- Backs up the spring that presses a welding-current brush forward. As the brush wears, the welder moves the seat to the next notch by hand, without tools.
- Datum: underside of the rail it sits on.
- Rail: foot 21 mm wide up to 3 mm; neck 8 mm wide; head 14 mm wide from 7.5 to 11.5 mm. Cross notches in the head's top are 1.8 mm wide and 2.5 mm deep, 3.5 mm apart.
- The spring pushes back with 20 N, 25.5 mm above the datum, through a plastic button with a pip 5 mm across and 1.4 mm long.
- Brush leads pass on both sides, so it may be no wider than the rail's foot.
- Dust, spatter, warmth from the brush.
- Needed: 600 a year.

The spring pushes high above the rail and tries to tip the seat backward. I let that moment lock it. A web stands in a notch and takes the push, while two claws in front hook under the rail's head. The moment, about 20 N x 15 mm, presses the claws up against the head with some 20 N. Tipped forward by hand, the web lifts out and the seat slides to the next notch.

It is laser-cut from 1.5 mm DC01 and folded into a channel 21 mm wide, claws first, then zinc plated. The web fits the 1.8 mm notch. The claws stand 9.6 mm apart round the 8 mm neck and fill the height from 3.3 to 7.25 mm, with about 0.3 mm of play above and below.

The web rises to 39 mm, and its side legs stiffen it, sloping away at the top. A 5.3 mm hole at 25.5 mm takes the button's pip.

The model, in FreeCAD:

```python
"""Spring seat. A channel that lies on its web; y runs up from the rail's underside. The web stands in a notch, and two claws hook under the rail's head."""

import FreeCAD as App
import Part
from FreeCAD import Vector

BRUSH_Z = 25.5
RAIL_H = 11.5
FOOT_W = 21
NOTCH = (1.8, 2.5)
SEAT_T, SEAT_H, SEAT_LEG, SEAT_SLOPE = 1.5, 39, 11, 14
CLAW_L = 15
CLAW_GAP = 9.6
CLAW_Z = (3.3, 7.25)
PIP_HOLE = 5.3
NOTCH_Z = RAIL_H - NOTCH[1]
SEAT_SIDE = [(NOTCH_Z, 3 * SEAT_T), (CLAW_Z[0], 3 * SEAT_T), (CLAW_Z[0], CLAW_L), (CLAW_Z[1], CLAW_L), (CLAW_Z[1], SEAT_LEG), (SEAT_H - SEAT_SLOPE, SEAT_LEG),
             (SEAT_H, 3 * SEAT_T)]


def rounded_bar(width, height, radius, z):
    """A bar along y, SEAT_H long, with its four long edges rounded."""
    bar = Part.makeBox(width, SEAT_H, height, Vector(-width / 2, 0, z))
    return bar.makeFillet(radius, [e for e in bar.Edges if e.BoundBox.YLength > SEAT_H - 0.01])


seat = rounded_bar(FOOT_W, CLAW_L, 2 * SEAT_T, 0)
seat = seat.cut(rounded_bar(FOOT_W - 2 * SEAT_T, CLAW_L - 2 * SEAT_T, SEAT_T, SEAT_T))
seat = seat.cut(Part.makeBox(CLAW_GAP, SEAT_H, CLAW_L, Vector(-CLAW_GAP / 2, 0, CLAW_L / 2)))

points = [Vector(-FOOT_W, y, z) for y, z in [(SEAT_H, 0), (NOTCH_Z, 0)] + SEAT_SIDE]
side = Part.Face(Part.makePolygon(points + points[:1]))
seat = seat.common(side.extrude(Vector(2 * FOOT_W, 0, 0)))

seat = seat.cut(Part.makeCylinder(PIP_HOLE / 2, 3 * SEAT_T, Vector(0, BRUSH_Z, -SEAT_T)))

result = seat.removeSplitter()
Part.show(result)
```
